We need a small mount that aims a distance sensor at the floor ahead of a patrol robot, to find lifted floor tiles. It stands inside a plastic channel whose floor is 2.5 mm thick.

Datum: the channel floor's upper face, directly under the sensor's eye; y points backward. The eye must sit 13 mm up, and the beam must leave forward and down at 37° from vertical. The sensor weighs 12 g. Its foot is 39 × 18 mm and 4 mm thick, with two 3.4 mm holes 30 mm apart. The eye is 14 mm above the foot's underside, and the beam leaves at 62° to the foot's normal, through a nose 10 mm across that ends 14 mm from the eye.

The eye is 1,683 mm above the hall floor, so one degree of error moves the spot 46 mm. The channel floor has a 15 mm hole for the beam, centred 10.7 mm ahead of the datum, and two 3.4 mm holes for the mount's screws, 14 mm apart and 16.5 mm behind the datum. Mount and holes are turned 8.4° outward about the datum, one set to each side of the robot. Keep clear ahead of the eye. There is 26 mm behind it and 60 mm of height. Sixty a year, indoors.

The two given angles fix the seat: 180 − 37 − 62 = 81°, so the face that takes the sensor leans 9° back from upright. With the eye 14 mm off its foot and 13 mm up, that face passes 13.8 mm behind the datum at a height of 10.8 mm.

What remains is a tapered slab, 40 mm wide and 24 mm high, about 8 mm thick at the foot and 4 mm at the top. Its back is 20 mm behind the eye, and one corner 22.7 mm once the mount is turned, inside the 26 mm available, and nothing stands in the beam. The sensor's nose dips 1.2 mm into the beam's hole and clears its rear edge by only 0.3 mm, so I check that gap before the screws are tight.

I print it in ABS, lying on its back, so the angle comes from the file and needs no fixture. Two 2.4 mm pilots, 30 mm apart, take tapping screws for the sensor. Two more, 8.5 mm deep, come up from the channel floor between them. The slab is small and full of screws, so it is printed solid.

The model, in CadQuery:

```python
"""Sensor wedge. It stands inside the channel and aims the floor sensor, whose eye lies over the origin"""

import cadquery as cq

SIDES = (-1, 1)  # left and right, as seen from the front
PILOT = 2.4
FLOOR_SENSOR_PITCH = (30, 0)
FLOOR_SENSOR_EYE = 14
FLOOR_SENSOR_AIM = 62
FAR_SENSOR_RISE = 13
FAR_SENSOR_AIM = 37
WEDGE, WEDGE_SCREWS = (40, 20, 24), ((-7, 16.5), (7, 16.5))  # its width, its back behind the eye, its height

FAR_SENSOR = (
    cq.Location((0, 0, FAR_SENSOR_RISE), (1, 0, 0), 180 - FAR_SENSOR_AIM - FLOOR_SENSOR_AIM)
    * cq.Location((0, 0, 0), (0, 0, 1), 180)
    * cq.Location((0, 0, -FLOOR_SENSOR_EYE))
)  # on its wedge

face = cq.Plane(FAR_SENSOR)
front = cq.Workplane(face).rect(100, 100).extrude(100)
sensor_holes = (
    cq.Workplane(face)
    .pushPoints([(i * FLOOR_SENSOR_PITCH[0] / 2, 0) for i in SIDES])
    .circle(PILOT / 2)
    .extrude(-WEDGE[1])
)
screw_holes = cq.Workplane("XY").pushPoints(WEDGE_SCREWS).circle(PILOT / 2).extrude(8.5)

wedge = (
    cq.Workplane("XY")
    .box(*WEDGE, centered=(True, False, False))
    .cut(front)
    .cut(sensor_holes)
    .cut(screw_holes)
)

result = wedge
```
